Where a robot's wrist bolts to its forearm, a 35 x 55 x 10 ball bearing sits in the forearm's end and needs holding from the front. Distances run forward from the bearing's front face.

- The 55 mm bearing bore continues to the forearm's end face at 6.
- The wrist housing has a 74 mm recess whose floor lies at 8. That floor is open inside 70 mm.
- A gear's hub and its shim, up to 45 mm across, turn inside at about 2,100 rpm.
- Gear thrust, about 190 N, pushes the bearing backward onto its shoulder. This part only stops it from walking forward.
- No room for screws, and it must come out with the bearing when the wrist is off.
- One per robot, 1,000 a year.

With no room for screws, the wrist itself has to hold this ring: once it is bolted on, its recess floor backs a flange, and the flange's spigot backs the bearing. The ring is 8 mm long in all, the distance from bearing to floor.

The spigot is 54.96 mm, free to slide in the 55 bore, and 6.2 long. That is 0.2 more than the bore's depth, so the flange can't rest on the forearm before the spigot reaches the bearing. The flange is 73.6 across and overlaps the floor by 1.8 mm all round; inside its 0.5 chamfer, 1.3 mm of that bears.

A bore of 49 leaves 2 mm round the turning shim and touches only the bearing's outer ring.

It is turned from C45 hollow bar, because most of a solid bar would end as chips. Steel suits a flange only 1.8 mm thick.

CAD program (CadQuery, mm):

```python
"""Bearing retainer. z points forward; the bearing's front face, from which the brief measures, lies at z = 841."""

import cadquery as cq

FOREARM_L = 1025
LEAD_IN = 0.5
SLIP = 0.04  # off the diameter of a pilot or a sliding shaft

IDLER = (-1.5 * (44 + 44) / 2, 0)
ROOT = (2 * IDLER[0], 0)  # the cross shaft at the wrist's root
APEX = FOREARM_L + ROOT[0]
WRIST_BACK = -182
FOREARM_END = FOREARM_L + WRIST_BACK
PINION_BEARING = 52
WRIST_PILOT = 74

back = APEX - PINION_BEARING
step = FOREARM_END + 4.2
front = FOREARM_END + 6

flange = (
    cq.Workplane("XY", origin=(0, 0, step))
    .circle((WRIST_PILOT - 0.4) / 2)
    .extrude(front - step)
    .faces("<Z")
    .edges()
    .chamfer(LEAD_IN)
)

# the wrist clamps the pinion's bearing by it
result = (
    cq.Workplane("XY", origin=(0, 0, back))
    .circle((55 - SLIP) / 2)
    .extrude(step - back)
    .union(flange)
    .faces(">Z")
    .workplane(origin=(0, 0, front))
    .hole(49)
    # a lead-in on every square outside corner
    .faces("<Z or >Z")
    .edges()
    .chamfer(LEAD_IN)
)
```
